A purge station's rear door closes against foam, and on each side of the opening something must carry that foam between a removable panel's fold that ends 244 mm above the floor and a rail whose underside is at 900 mm. Taken from the rear inner edge of the mild steel frame post, the foam is 9 mm wide, starts 1.5 mm from the post's face and is 5 mm thick; the door's rim comes 18 mm in and must squeeze it to 3 mm. On the latch side an 18 mm wide cam turns in behind the same part, reaches to 4.7 mm from the post and presses it outward with about 30 N, against a 3 mm stop plate on the post; 60 pieces a year serve both sides.

A plain strip welded edge-on to the post does the whole job, so there is nothing to fold or drill. It is laser cut from S235, the post's own kind of steel, and coated with the frame.

The width is 16 mm. The foam ends 10.5 mm from the post, so it is supported across its full width, and the latch cam gets 11.3 mm of overlap.

The cam sets the worst load, although the stop plate backs the strip there. With 30 N at the free edge and no help from that plate, 30 x 16 = 480 N mm acts on a strip as wide as the cam: 18 x 1.52² / 6 = 6.9 mm³, which gives 69 MPa. S235 yields at 235 MPa, so 1.52 mm sheet is enough.

At 655 mm long, the strip meets the rail above and stops 1 mm short of the fold below, which belongs to a removable panel. It has no left or right hand.

CAD program (CadQuery, mm):

```python
"""Door jamb: x runs across the opening, y up and z inward.

The origin is the middle of the side that carries the foam, 8 mm from the post's face and 21 mm in from its rear edge.
"""

import cadquery as cq

LIGHT = 1.52
TUBE = 38.1
SEAM = 1
UTILITY_TOP = 230
HEADER_Z = 919
JAMB_W = 16
THRESHOLD = 14
JAMB_Z0 = UTILITY_TOP + THRESHOLD + SEAM
JAMB_Z1 = HEADER_Z - TUBE / 2

result = cq.Workplane("XY").rect(JAMB_W, JAMB_Z1 - JAMB_Z0).extrude(LIGHT)
```
